A small racing quadcopter has a cage over its electronics. This part is the cage's right wall and carries one side of the tilting nose camera. Distances are from the rotor centre, heights from the deck.

- Inner face 14.25 mm from the centreline.
- Deck: M3 screws come up 4 mm, 16.5 mm from the centreline, 31.5 mm ahead and 25 mm behind.
- Roof: its underside is 28.5 mm up at the centre and falls 9 degrees toward the tail. M2.5 screws enter 3.5 mm, square to it, 16.5 mm from the centreline, at 43 and 21 mm ahead and 22.5 mm behind, measured along the slope.
- Camera pivot: M2 screw, 33 mm ahead, 16.5 mm up. The screw has 2.5 mm for wall and spring washer (0.5 mm).
- A lug on the camera, 2.4 mm wide and 16 degrees long between the centres of its round ends, circles the pivot at 4.7 mm radius. With the camera level it lies 9 degrees ahead of straight down; it must stop there and at 45 degrees of upward tilt.
- Cooling air and leads pass through the side.
- So do the edges of two circuit boards, which reach up to 18.5 mm out, ahead and behind. Their corner screws, 15.25 mm out, ahead and behind, end 20 mm up.
- The front propeller sweeps 62 mm round a point 77 mm out and 77 mm ahead.
- Crashes are routine; 1,500 a year.

Screws enter this wall edgewise, yet the pivot screw leaves only 2 mm for it after the washer. One thickness can't serve both. I mill the frame from 7075-T6, 4.5 mm thick, and pocket the camera's end from outside to a 2 mm web.

The rim left round the pocket is 3 mm deep at the roof and 4.5 mm at the front foot, enough for the 4 mm that the foot screw enters. The foremost roof thread runs out into the pocket below its rim, so it has about 3 mm of full thread. The metal is thinnest, about 0.4 mm, between the drilled end of the rear roof hole and the opening below it. It is about 0.8 mm on both sides of the M3 threads and beside the middle roof hole.

Behind the camera the wall is a portal: two posts and a rail 5 to 6 mm deep, open down to the deck for air, leads and boards. The rear board screw ends about 0.8 mm below the rail. An arc slot 2.8 mm wide stops the lug at both ends of its 45 degrees. The web also has a three-cornered window and a second M2 hole. The nose clears the propeller by about 3 mm.

The model, in CadQuery:

```python
"""Side frame right, lying flat: x runs from the rotor centre toward the tail, y from the deck up; the inner face is at z = 0, the outer one at z = -4.5.
The Y in names such as FOOT_Y, and the y of roof(), are this x."""

import math
import cadquery as cq

FRAME_T, WEB_T, FRAME_EDGE = 4.5, 2, 0.4
ROOF_H, ROOF_SLOPE = 28.5, 9  # the top edge's height at the rotor centre and its fall toward the tail


def roof(y, below=0):
    return ROOF_H - y * math.tan(math.radians(ROOF_SLOPE)) - below


FRAME = [(-36, 0, 0), (-27, 0, 0), (-24.5, 13, 20), (-20.5, roof(-20.5, 6), 2.5), (20.5, roof(20.5, 5), 2.2), (22, 0, 0), (28.5, 0, 0),
         (28.5, 5, 10), (26.5, 21.5, 2), (25, roof(25), 1), (-46.5, roof(-46.5), 1), (-48.5, 33, 1), (-48.5, 26, 2), (-36, 4, 2.2)]
FRAME_POCKET = [(-46, roof(-46, 3), 2), (-46, 26.5, 3), (-33.5, 4.5, 2), (-28.5, 4.5, 2), (-26.5, 13.5, 20), (-23, roof(-23, 3), 2)]
FRAME_WINDOW = [(-44, 29.5, 1.2), (-37.5, 18.5, 1.2), (-30.5, 26.5, 1.2)]
TILT_SLOT_R, TILT_SLOT_W, TILT_SLOT_LEVEL = 4.7, 2.8, 261  # arc about the pivot; where the lug lies with the camera level
FRAME_EYE = (-29, 24)  # a spare M2 hole; this camera can't sit there, as its lug has no slot
M2_CLEAR = 2.2
FOOT_Y = (-31.5, 25)
FOOT_TAP, FOOT_DRILL = 6, 7.5  # M3
ROOF_SCREWS = (-43, -21, 22.5)  # along the top edge
ROOF_TAP, ROOF_DRILL = 4.2, 5.2  # M2.5
PIVOT_Y = -33
PIVOT_H = 16.5
TILT_RANGE = (0, 45)
LUG_W = 2.4
LUG_ARC = 16


def polar(r, degrees):
    return cq.Vector(r * math.cos(math.radians(degrees)), r * math.sin(math.radians(degrees)), 0)


def rounded(corners, z=0):
    """A closed outline from corners (x, y, radius)."""
    points, runs = [cq.Vector(x, y, 0) for x, y, _ in corners], []
    for k, (p, (_, _, r)) in enumerate(zip(points, corners)):
        a, b = (points[k - 1] - p).normalized(), (points[(k + 1) % len(points)] - p).normalized()
        half = a.getAngle(b) / 2
        runs.append((p + a * (r / math.tan(half)), p + (a + b).normalized() * (r / math.sin(half) - r), p + b * (r / math.tan(half))) if r else (p,))
    outline = cq.Workplane("XY", origin=(0, 0, z)).moveTo(runs[-1][-1].x, runs[-1][-1].y)
    for run in runs:
        outline = outline.lineTo(run[0].x, run[0].y)
        if len(run) > 1:
            outline = outline.threePointArc((run[1].x, run[1].y), (run[2].x, run[2].y))
    return outline.close()


def turned(profile):
    """The solid of a profile (radius, z) about the z axis."""
    return cq.Workplane("XZ").polyline(profile).close().revolve(360, (0, 0, 0), (0, 1, 0))


def drilled(d, depth, core):
    """A tapped blind hole from z = 0 down: thread, core hole and the drill's point."""
    return turned([(0, 0), (d / 2, 0), (d / 2, -depth[0]), (core / 2, -depth[0]), (core / 2, -depth[1]), (0, -depth[1] - 0.3 * core)])


def kidney(radius, width, start, end):
    """An arc-shaped slot about the pivot, with round ends centred at the two angles."""
    inner, outer = radius - width / 2, radius + width / 2
    first, middle = polar(inner, start), (start + end) / 2
    return (
        cq.Workplane("XY", origin=(PIVOT_Y, PIVOT_H, 0))
        .moveTo(first.x, first.y)
        .threePointArc(polar(radius, start) + polar(width / 2, start - 90), polar(outer, start))
        .threePointArc(polar(outer, middle), polar(outer, end))
        .threePointArc(polar(radius, end) + polar(width / 2, end + 90), polar(inner, end))
        .threePointArc(polar(inner, middle), first)
        .close()
    )


FRAME_FEET = [cq.Plane(origin=(y, 0, -FRAME_T / 2), xDir=(1, 0, 0), normal=(0, -1, 0)) for y in FOOT_Y]
FRAME_TOPS = [cq.Plane(origin=cq.Vector(0, ROOF_H, -FRAME_T / 2) + polar(u, -ROOF_SLOPE), xDir=(0, 0, 1), normal=polar(1, 90 - ROOF_SLOPE))
              for u in ROOF_SCREWS]


def tilt_slot():
    """Its two ends stop the camera's lug."""
    play = math.degrees((TILT_SLOT_W - LUG_W) / TILT_SLOT_R)
    middle = TILT_SLOT_LEVEL - sum(TILT_RANGE) / 2
    arc = TILT_RANGE[1] - TILT_RANGE[0] + LUG_ARC - play
    return kidney(TILT_SLOT_R, TILT_SLOT_W, middle - arc / 2, middle + arc / 2)


frame = (
    rounded(FRAME)
    .extrude(-FRAME_T)
    .cut(rounded(FRAME_POCKET, -WEB_T).extrude(-FRAME_T))
    .faces("<Z")
    .edges()
    .chamfer(FRAME_EDGE)
)

holes = cq.Workplane("XY").pushPoints([(PIVOT_Y, PIVOT_H), FRAME_EYE]).circle(M2_CLEAR / 2).extrude(-WEB_T)
frame = frame.cut(rounded(FRAME_WINDOW).extrude(-WEB_T)).cut(tilt_slot().extrude(-WEB_T)).cut(holes)

foot_hole = drilled(3, (FOOT_TAP, FOOT_DRILL), 2.5).val()
for plane in FRAME_FEET:
    frame = frame.cut(cq.Workplane(obj=foot_hole.moved(cq.Location(plane))))

roof_hole = drilled(2.5, (ROOF_TAP, ROOF_DRILL), 2.05).val()
for plane in FRAME_TOPS:
    frame = frame.cut(cq.Workplane(obj=roof_hole.moved(cq.Location(plane))))

result = frame
```
